Inside a hollow steel mast, cables need fixed points to hang from or be guided by. Design one small bracket that serves four places.

It stands out from the wall of a round bore toward the mast axis. Two sit in a 440 mm bore 50 mm deep; one each sits in bores of 376 and 243 mm, both 35 mm deep. Take the bore's wall as datum. In the large bore each bracket carries a hanging arm by two M6 screws, 32 and 54 mm from the wall. In the others a cable clip uses the 32 mm position only, and holds its cable 54 mm from the wall, beside the bracket.

An arm with its loop of cable weighs about 1.1 kg, and it tips through 90° when the mast is lowered. Damp air, 20 years. That makes 1,200 brackets a year.

With a load of about 11 N, strength hardly matters; the bracket should be cheap and the same everywhere. It is a 90 mm length sawn from 30 x 6 mm flat bar, in S235, drilled and tapped, then welded in and galvanised with its mast section. The zinc bath clogs the threads, so an M6 tap is run through them afterwards.

The bar stands on edge, its 30 mm along the mast. That fits inside the 35 mm deep bores with 2.5 mm to spare at each side, and gives the arm a flat face to lie against. Only the 6 mm thickness meets the curved wall. Even in the 243 mm bore the curve leaves a gap of 3² / (2 × 121.5) = 0.04 mm, so a plain square cut fits all three bores.

Two M6 threads lie 32 and 54 mm from the wall. Two screws keep an arm from turning as the mast tips. The 6 mm thickness gives each thread one diameter of engagement without a nut, which would be awkward to hold inside a tube.

CAD program (OpenSCAD, mm):

```openscad
// Cable stay. Its end at x = 70 is welded to the bore's wall; y runs along the mast.

$fn = 96;

STAY_L = 90;
STAY_W = 30;
STAY_T = 6;
STAY_CLEAT = 70;
STAY_SCREW_PITCH = 22;
MAST_CLIP_SCREW = 16;  // from x = 0 to the first screw, 54 mm from the wall
STAY_HOLES = [for (k = [0:1]) MAST_CLIP_SCREW + k * STAY_SCREW_PITCH];
eps = 0.01;

difference() {
    translate([STAY_CLEAT - STAY_L, -STAY_W / 2, -STAY_T])
        cube([STAY_L, STAY_W, STAY_T]);
    for (x = STAY_HOLES)
        translate([x, 0, -STAY_T - eps])
            cylinder(h = STAY_T + 2 * eps, d = 6);  // M6
}
```
